Operators set the air intake of an exhausted chemical cabinet by hand, without tools, and this is what they turn. A disc behind the cabinet's window opens or closes the intake. It sits on a PVC spindle, M16 x 2, that screws through the window pane.

With the intake fully open, the spindle's end stands 9 mm in front of the pane. Eight turns draw disc and spindle forward by 16 mm until the intake is shut. The knob must turn with the spindle both ways, and in the open position it must meet the pane and so act as the stop.

The air openings in the pane begin 20 mm from the spindle's axis and should not be covered. Allow for 1 N·m from the fingers. Traces of HF and HCl vapour may reach the knob. We build 40 cabinets a year, with one knob each.

The knob has to grip 9 mm of PVC thread for good and give the fingers enough to hold. I turn it from PVC bar: PVC withstands the vapour and can be cemented to the spindle, so it does not unscrew while the damper is being shut.

The head is 38 mm in diameter. Its radius of 19 mm stays inside the openings at 20 mm, and 1 N·m needs 1,000 / 38 = 26.3 N along the rim from finger and thumb each. A smooth rim would miss this: at a friction of about 0.3, as of a damp glove on PVC, they must pinch with 26.3 / 0.3 = 88 N, more than many hands can give. So the rim has eight flutes, 2 mm deep, milled along the axis with a 10 mm cutter, and the fingers push on their flanks. A flank rises by 1.64 mm over 3.70 mm, at 24° on average, and friction adds 17°, so a pinch of 26.3 / tan 41° = 30 N against it is enough. The front edge is rounded to 3 mm.

A foot of 24 mm diameter meets the pane and stops the damper when open. The bore is blind and covers the spindle's end. It is 15 mm deep for 9 mm of thread, so the tap's lead has room.

At full torque the cemented thread carries 125 N at its 8 mm radius, over 16 × π × 9 = 450 mm²: about 0.3 MPa.

CAD program (build123d, mm):

```python
"""Damper knob."""

from build123d import *

SPINDLE_D = 16


def outline_on(plane, corners):
    """A sketch of corners (u, v), or (u, v, radius) where the corner is round."""
    with BuildSketch(plane, mode=Mode.PRIVATE) as outline:
        Polygon(*[c[:2] for c in corners], align=None)
        for u, v, radius in (c for c in corners if len(c) == 3):
            fillet(outline.vertices().sort_by_distance((u, v, 0))[0], radius)
    return outline.sketch


def turned(*profile, mode=Mode.ADD):
    """Revolves an outline of radius and z about the z axis."""
    revolve(outline_on(Plane.XZ, profile), Axis.Z, mode=mode)


KNOB_H = 18
KNOB_HOLE = 15
KNOB_R = 19
KNOB_FLUTES, FLUTE_R, FLUTE_DEEP = 8, 5, 2  # the fingers push on their flanks

with BuildPart() as piece:
    turned((SPINDLE_D / 2, 0), (12, 0), (12, 3), (KNOB_R, 7), (KNOB_R, KNOB_H, 3), (0, KNOB_H), (0, KNOB_HOLE), (SPINDLE_D / 2, KNOB_HOLE))
    with PolarLocations(KNOB_R + FLUTE_R - FLUTE_DEEP, KNOB_FLUTES, 180 / KNOB_FLUTES):
        Cylinder(FLUTE_R, 2 * KNOB_H + 2, mode=Mode.SUBTRACT)

result = piece.part
```
